Dust must not slip round the filter in the robot's bin and reach the fan. Design the seal between the filter's back and the bin's rear wall.

Datum: the centre of the filter's back.
- Filter: 96 mm wide, 50 high. Its pleats open onto the back as upright grooves 4 wide, which end 2 short of the top and bottom edges and 10 short of the sides; the rim round them is flat.
- The bin's wall leans a little, so the gap is 2.4 mm at the bottom and 3.0 at the top. Where the wall meets the bin's floor, the inside corner has a radius of 1.
- The outlet to the fan is a hole in that wall, 32 across, 2.5 above the datum.

The suction is at most 0.01 bar, and it draws the filter toward the wall. The user lifts the filter out, knocks it clean and drops it back in, so the seal has to stay with the filter. 60,000 a year.

The gap varies by 0.6 from bottom to top, so the seal has to be soft enough to fill both ends. A foam frame 4 thick is pressed by 25% at the top and 40% at the bottom. It costs one stroke of a steel-rule die and needs no mould.

The frame is 94 x 48, 1 smaller than the filter on every side, which keeps it out of the bin's rounded corner. Its band is 6 wide, so the opening is 82 x 36. The outlet's top edge lies 18.5 above the datum and the opening ends at 18, so the foam covers half a millimetre of the hole there. That still leaves 5.5 of foam sealing above it.

Suction helps: 1 kPa on 82 x 36 draws the filter onto the foam with about 3 N. The frame is glued to the filter's back, so it comes out and goes back with it.

The weak spot is on the filter's side. The grooves end 23 above and below the datum and the frame ends at 24, so at the top and bottom only 1 of its 6 lies on the solid rim. A frame glued 1 too high or too low would open the grooves to the dust. The glue must run unbroken along that rim, and a jig must set the frame to within 0.5.

The model, in CadQuery:

```python
"""Filter seal."""

import cadquery as cq

THIN = 2
INNER_R = THIN / 2
FILTER = (96, 15, 50)
FILTER_SEAL = (6, 4)  # the foam frame's width and thickness; the bin's drafted rear wall presses it to between 2.4 and 3

wide, high = (size - 2 * INNER_R for size in FILTER[::2])  # clear of the bin's rounded corners
opening = (
    cq.Workplane("XY")
    .rect(wide - 2 * FILTER_SEAL[0], high - 2 * FILTER_SEAL[0])
    .extrude(FILTER_SEAL[1])
    .edges("|Z")
    .fillet(1)
)
seal = (
    cq.Workplane("XY")
    .rect(wide, high)
    .extrude(FILTER_SEAL[1])
    .edges("|Z")
    .fillet(1)
    .cut(opening)
)

result = seal
```
